- Bush that steadies a hoisting mast where it passes through the roof of a sealed housing.
- The roof is 8 thick with a bore of 20; its upper face is the datum.
- The mast is a 12 mm chromed round, with a square shoulder above the M10 thread at its lower end. It is pushed down through the bush at assembly, thread first, and can be taken out again.
- When the machine hangs from the mast, the mast presses sideways with 1.2 kN.
- Jets of salt water hit the roof from above, and electronics lie below.
- 40 a year.

A thin roof is a poor bearing for a round bar, so the bush makes the contact longer: 17 mm, from the roof's underside to 9 mm above it. Less the seal groove, 1,200 N on 12 x 14.3 mm is 7 MPa on average. But the mast bends and pries between the bush's two ends, which can bring up to 3 kN onto the upper one. On 3 mm of its length that is 83 MPa, which 6061-T6, with a yield of 276 MPa, still carries.

- The bore is 12.1 mm, so the mast slides through by hand.
- An internal groove, 2.7 mm wide, holds an O-ring of 2 mm cord and squeezes it by a fifth on the mast. Before the mast enters, the ring stands at 11.2 mm inside, so a square 12 mm shoulder would catch it by 0.4 mm all round and could cut it on the way down, and salt water would then reach the electronics. The mast's designer is therefore asked for a smooth 20 degree lead-in on the shoulder, 1.4 mm long, down to 11 mm. A mast without it must not be pushed through the ring, and the ring is greased first. The lead-in leaves the shoulder a seat from 10 to 11 mm on the deck of 6061-T6, or 16.5 mm², so the mast's designer is also asked to keep the tightening force below 4.5 kN, where the seat reaches its yield of 276 MPa.
- Outside, a 20 mm spigot fills the roof's bore over its full 8 mm. A 32 mm collar, 5 mm thick, rests on top and covers the joint. The bush is potted in, which seals that joint as well.
- Above the collar it narrows to 18 mm.

Every surface is round about one axis, so it comes off the lathe complete.

The part in FreeCAD (millimetres):

```python
"""Mast foot. Steadies and seals the mast in the cover's roof."""

import FreeCAD as App
import Part
from FreeCAD import Vector

SLIP = 0.04
LEAD_IN = 0.5
RING_GAP = 1.6
RING_WIDTH = 2.7
COVER_ROOF = 8
MAST_D = 12
MAST_FOOT_D = 20


def half_section(*corners):
    """Half the section of a round piece about Z. A corner is (diameter, z), or (diameter, z, chamfer)."""
    spots = [Vector(c[0] / 2, 0, c[1]) for c in corners]
    points = []
    for k, corner in enumerate(corners):
        neighbours = (spots[k - 1], spots[(k + 1) % len(spots)])
        points += [spots[k] + (n - spots[k]).normalize() * corner[2] for n in neighbours] if len(corner) > 2 else [spots[k]]
    return Part.Face(Part.makePolygon(points + [points[0]]))


def groove(d, root, z, width=RING_WIDTH):
    """The four corners of a groove about z."""
    return (d, z - width / 2), (root, z - width / 2), (root, z + width / 2), (d, z + width / 2)


hole = MAST_D + 0.1
section = half_section((hole, -COVER_ROOF, 0.3), (MAST_FOOT_D - SLIP, -COVER_ROOF, LEAD_IN), (MAST_FOOT_D - SLIP, 0), (32, 0), (32, 5, 1), (18, 5), (18, 9, LEAD_IN), (hole, 9, 0.3),
                       *groove(hole, MAST_D + 2 * RING_GAP, 2)[::-1])

result = section.revolve(Vector(0, 0, 0), Vector(0, 0, 1), 360)
Part.show(result)
```
